A blue canopy covers a drone's electronics. Along its top we want a raised white band that shows the pilot the fore-and-aft line. One per aircraft, 100 a year.

Datum: the middle of the canopy's rim plane, z up, y lengthwise; sizes in mm.

- The canopy's dome peaks at z 64.5. Lengthwise it is an arch of radius 400; across, it is flat to x ±58.
- Beyond y ±169 the dome ends on a brim at z 15.5, whose outer edge reaches y ±181 at the rim.
- The canopy is 1.5 thick, with four 3.4 holes at x ±34, 8° either side of the arch's top. They must stay rain-tight with 1 mm rubber washers.
- Rotor discs begin 355 from the centre.
- Only air flow and vibration load the band. It lives outdoors.

One hundred shells a year, with a doubly shaped underside, do not pay for a mould, so the band is printed in PA12 and painted white. It is a shell of 1.5 mm, 374 mm long and about 105 mm wide, and stands 13 mm above the dome. Its ends slope down in a facet and lap over the canopy's brim.

The underside follows the canopy with 0.4 mm of clearance, so that small errors in either part do not make it rock. It rests only on four bosses of 7 mm, over the canopy's holes. They stop 0.8 mm short of the dome, which squeezes the 1 mm washers by a fifth and seals the holes.

Screws come from inside the canopy into 2.3 mm pilot holes, which end about 3 mm below the outer surface. No fastener shows, and none needs a seal on top.

The model, in CadQuery:

```python
"""Spine. The raised cover along the canopy. Here z counts from the ground: the canopy's rim plane, the brief's datum, lies at z 537.5."""

import math
import cadquery as cq

ARMS = 6
TAPPING_L = 9.5
TAPPING_PILOT = 2.3
PLATE_CORNERS = [(189.5, 27), (135, 45), (128, 112), (118, 151), (71, 178)]  # one quarter
PLATE_CORNER_R = 8
CANOPY_T, CANOPY_GAP, CANOPY_Z = 1.5, 1.4, 537.5
BRIM_TOP, BRIM_DRAFT, BRIM_R = 553, 14, 4
PAD_TOP, PAD_DRAFT, PAD_R, PAD_CORNERS = 562, 25, 3, [(110, -38), (183, -16), (183, 16), (110, 38)]  # one pad, over an arm
DOME_TOP, DOME_ARCH_R, DOME_FLAT_X, DOME_SLOPE, DOME_DRAFT, DOME_R = 602, 400, 58, 17, 15, 5
DOME_CORNERS = [(127, 20), (118, 108), (52, 169)]  # one quarter, on the brim
SPINE_TOP, SPINE_ARCH_R, SPINE_T, SPINE_DRAFT, SPINE_R = 615, 345, 1.5, 6, 6
SPINE_FLAT_X, SPINE_SLOPE, SPINE_FACET, SPINE_FACET_LEAN = 39, 32, (186, 546), 36  # the shoulders, and the foot of the facet at each end
SPINE_CORNERS = [(59, 70), (54, 135), (44, 187)]  # one quarter, at the canopy's rim
SPINE_SCREWS = [(x, a) for x in (-34, 34) for a in (-8, 8)]  # across, and degrees round the dome's arch
SPINE_BOSS_D = 7
SPINE_PLAY = 0.4
SEALING_GAP = 0.8


def all_round(quarter):
    """The corners of an outline that is symmetric both ways, from those of one quarter."""
    half = quarter + [(-x, y) for x, y in reversed(quarter)]
    return half + [(-x, -y) for x, y in half]


def grown(corners, amount):
    """The corners of a counterclockwise outline with every side moved outward by amount."""
    normals = []
    for (x0, y0), (x1, y1) in zip(corners, corners[1:] + corners[:1]):
        length = math.hypot(x1 - x0, y1 - y0)
        normals.append(((y1 - y0) / length, (x0 - x1) / length))
    points = []
    for i, (x, y) in enumerate(corners):
        (ax, ay), (bx, by) = normals[i - 1], normals[i]
        k = amount / (1 + ax * bx + ay * by)
        points.append((x + k * (ax + bx), y + k * (ay + by)))
    return points


def drafted(corners, grow, level, z0, z1, draft):
    """A prism from z0 to z1 that narrows upward; at the height level its outline is that of the corners, grown."""
    wires = []
    for z in (z0, z1):
        outline = grown(corners, grow - (z - level) * math.tan(math.radians(draft)))
        wires.append(cq.Wire.makePolygon([cq.Vector(x, y, z) for x, y in outline], close=True))
    return cq.Workplane(obj=cq.Solid.makeLoft(wires, True))


def upright(edge):
    return edge.BoundingBox().zlen > 1


def canopy_form(inset=0, drop=0):
    """The canopy as a solid: a star-shaped brim, a pad over each arm and an arched, faceted dome. inset moves every face inward, drop lengthens the skirt."""
    foot, axis_z = CANOPY_Z - drop, DOME_TOP - DOME_ARCH_R
    brim = (
        drafted(all_round(PLATE_CORNERS), CANOPY_GAP + (CANOPY_T - inset) / math.cos(math.radians(BRIM_DRAFT)), CANOPY_Z, foot, BRIM_TOP - inset, BRIM_DRAFT)
        .edges().filter(upright).fillet(PLATE_CORNER_R + BRIM_R - inset)
        .faces(">Z").edges().fillet(BRIM_R - inset)
    )

    reach = 2 * DOME_CORNERS[0][0]
    crest = (DOME_FLAT_X - inset * math.tan(math.radians(DOME_SLOPE / 2)), DOME_TOP - inset)
    eave = (reach, crest[1] - (reach - crest[0]) * math.tan(math.radians(DOME_SLOPE)))
    dome = (
        cq.Workplane("XZ")
        .polyline([(reach, axis_z + 1), eave, crest, (-crest[0], crest[1]), (-reach, eave[1]), (-reach, axis_z + 1)])
        .close()
        .revolve(360, (0, axis_z), (1, axis_z))
        .rotate((0, 0, axis_z), (1, 0, axis_z), 180)
    )

    base = BRIM_TOP - 8
    crown = (
        drafted(all_round(DOME_CORNERS), -inset / math.cos(math.radians(DOME_DRAFT)), BRIM_TOP, base, DOME_TOP + 2, DOME_DRAFT)
        .edges().filter(upright).fillet(4 * DOME_R - inset)
        .intersect(dome)
    )

    pad = (
        drafted(PAD_CORNERS, -inset / math.cos(math.radians(PAD_DRAFT)), BRIM_TOP, BRIM_TOP - PAD_R, PAD_TOP - inset, PAD_DRAFT)
        .edges().filter(upright).fillet(3 * PAD_R - inset)
        .faces(">Z").edges().fillet(PAD_R - inset)
    )

    form = brim
    for i in range(ARMS):
        form = form.union(pad.rotate((0, 0, 0), (0, 0, 1), i * 360 / ARMS))
    return form.union(crown)


def arch_place(x, degrees, lift=0):
    """A place on the flat of the dome, lift above it, with z square to the arch."""
    return cq.Location((x, 0, DOME_TOP - DOME_ARCH_R), (1, 0, 0), degrees) * cq.Location((0, 0, DOME_ARCH_R + lift))


def spine_form(inset=0, drop=0):
    """An arched band with sloping shoulders, and a facet at each end."""
    axis_z, reach = SPINE_TOP - SPINE_ARCH_R, 2 * SPINE_FLAT_X
    crest = (SPINE_FLAT_X - inset * math.tan(math.radians(SPINE_SLOPE / 2)), SPINE_TOP - inset)
    eave = crest[1] - (reach - crest[0]) * math.tan(math.radians(SPINE_SLOPE))
    section = (
        cq.Sketch()
        .polygon([(reach, axis_z + 1), (reach, eave), crest, (-crest[0], crest[1]), (-reach, eave), (-reach, axis_z + 1), (reach, axis_z + 1)])
        .vertices(">Y")
        .fillet(SPINE_R - inset)
    )
    arch = (
        cq.Workplane("XZ")
        .placeSketch(section)
        .revolve(360, (0, axis_z), (1, axis_z))
        .rotate((0, 0, axis_z), (1, 0, axis_z), 180)
    )

    form = (
        drafted(all_round(SPINE_CORNERS), -inset, CANOPY_Z, CANOPY_Z - drop, SPINE_TOP + 2, SPINE_DRAFT)
        .edges().filter(upright).fillet(2 * SPINE_R - inset)
        .intersect(arch)
    )
    lean = math.radians(SPINE_FACET_LEAN)
    for side in (-1, 1):
        facet = cq.Plane((0, side * SPINE_FACET[0], SPINE_FACET[1]), (1, 0, 0), (0, side * math.cos(lean), math.sin(lean)))
        form = form.cut(cq.Workplane(facet).workplane(offset=-inset).rect(200, 200).extrude(100))
    return form


bosses = (
    cq.Workplane()
    .pushPoints([arch_place(x, a, SEALING_GAP) for x, a in SPINE_SCREWS])
    .cylinder(SPINE_TOP - CANOPY_Z, SPINE_BOSS_D / 2, centered=(True, True, False))
    .intersect(spine_form(SPINE_T / 2))
)
pilots = (
    cq.Workplane()
    .pushPoints([arch_place(x, a) for x, a in SPINE_SCREWS])
    .cylinder(TAPPING_L - 0.5, TAPPING_PILOT / 2, centered=(True, True, False))
)
spine = (
    spine_form()
    .cut(spine_form(SPINE_T, 2))
    .cut(canopy_form(-SPINE_PLAY, 4))
    .union(bosses)
    .cut(pilots)
)

result = spine
```
